An emergency stop station must hang under the left end of a press table, where the operator can slap its button from the side.

- Station: a box 68 x 68 mm, 53 deep, button facing left. It is held from inside by four M4 x 8 screws on a pattern 40 mm wide and 54 high, through a 2.5 mm wall.
- Its centre lies 44 mm below the table's underside.
- Table: cast iron, with two M6 threads 40 mm apart, front to back. They lie 35 mm to the right of the station's back.
- Ribs leave 130 mm front to back, and the frame 80 mm to the right of the station's back.
- Load: a hard slap, taken as 500 N on the button.
- The station is wired and screwed on after this part is in place.
- 200 a year, beside the operator's knees.

One angle joins a level face to an upright one, so a single bend in 5 mm S235 plate is enough. It is laser cut, bent, drilled and tapped for the M4 screws in a jig, and painted. The upper two of these holes start only 5 mm below the bend, and would be pulled oval if they were cut in the flat plate.

The plate is 68 mm wide, like the station, and hangs down 80 mm, which covers the box. Its foot runs 50 mm inward under the table, with two 6.6 mm holes for the M6 bolts.

The thickness serves two needs. A 500 N slap 44 mm below the table bends the plate with 22 N m, about 78 MPa, or 96 across the bolt holes. And the M4 screws, 5.5 mm long beyond the station's wall, find a full 5 mm of thread in the plate itself. No nuts have to be held behind it, which matters because the station goes on last.

The bend's inner radius equals the thickness. The free corners are rounded to 5 mm, for the operator's knees.

The part in build123d (millimetres):

```python
"""Stop bracket."""

from collections import namedtuple
from build123d import *

Chamfer = namedtuple("Chamfer", "leg")
CLEARANCE = {4: 4.5, 5: 5.5, 6: 6.6, 8: 9, 16: 17.5, 20: 22}
STOP_DOWN = 44
STOP_BRACKET_T = 5
STOP_BEND_R = 5
STOP_FOOT_L = 50
STOP_BOLT_M = 6
STOP_BOLTS = [(35, -20), (35, 20)]
STATION_W = 68
STATION_R = 5
STATION_HOLES = [(u, v) for u in (-20, 20) for v in (-27, 27)]
X, Y, Z = Vector(1, 0, 0), Vector(0, 1, 0), Vector(0, 0, 1)


def outline(corners):
    """A face through the corners, rounded or chamfered where a corner says so."""
    with BuildSketch() as face:
        Polygon(*[c[:2] for c in corners], align=None)
        for u, v, edge in (c for c in corners if len(c) == 3):
            corner = face.vertices().sort_by_distance((u, v, 0))[0]
            if isinstance(edge, Chamfer):
                chamfer(corner, edge.leg)
            else:
                fillet(corner, edge)
    return face.sketch


def slab(plane, corners, amount, both=False, edge=0):
    """An extruded outline, with the edges of its two faces rounded."""
    with BuildPart() as part:
        with BuildSketch(plane):
            add(outline(corners))
        extrude(amount=amount, both=both)
        if edge:
            fillet(part.faces().filter_by(plane).edges(), edge)
    return part.part


def rod(at, way, d, length):
    return Solid.make_cylinder(d / 2, length, Plane(origin=at, z_dir=way))


def cut(*tools):
    add(list(tools), mode=Mode.SUBTRACT)


def drill(at, way, d, depth):
    cut(rod(at, way, d, depth))


STATION_PLANE = Plane(origin=(0, 0, -STOP_DOWN), x_dir=-Y, z_dir=-X)  # on the stop's bracket

t, low = STOP_BRACKET_T, -STOP_DOWN - STATION_W / 2 - 2
with BuildPart() as bracket:
    add(slab(Plane.XZ, [(0, low), (t, low), (t, -t, STOP_BEND_R), (STOP_FOOT_L, -t), (STOP_FOOT_L, 0), (0, 0, STOP_BEND_R + t)], STATION_W / 2, both=True))
    fillet([*bracket.edges().filter_by(Axis.X).group_by(Axis.Z)[0], *bracket.edges().filter_by(Axis.Z).group_by(Axis.X)[-1]], STATION_R)
    for at in STOP_BOLTS:
        drill((*at, 0), -Z, CLEARANCE[STOP_BOLT_M], t)
    for at in STATION_HOLES:
        drill(STATION_PLANE.from_local_coords(at), X, 4, t)  # M4

result = bracket.part
```
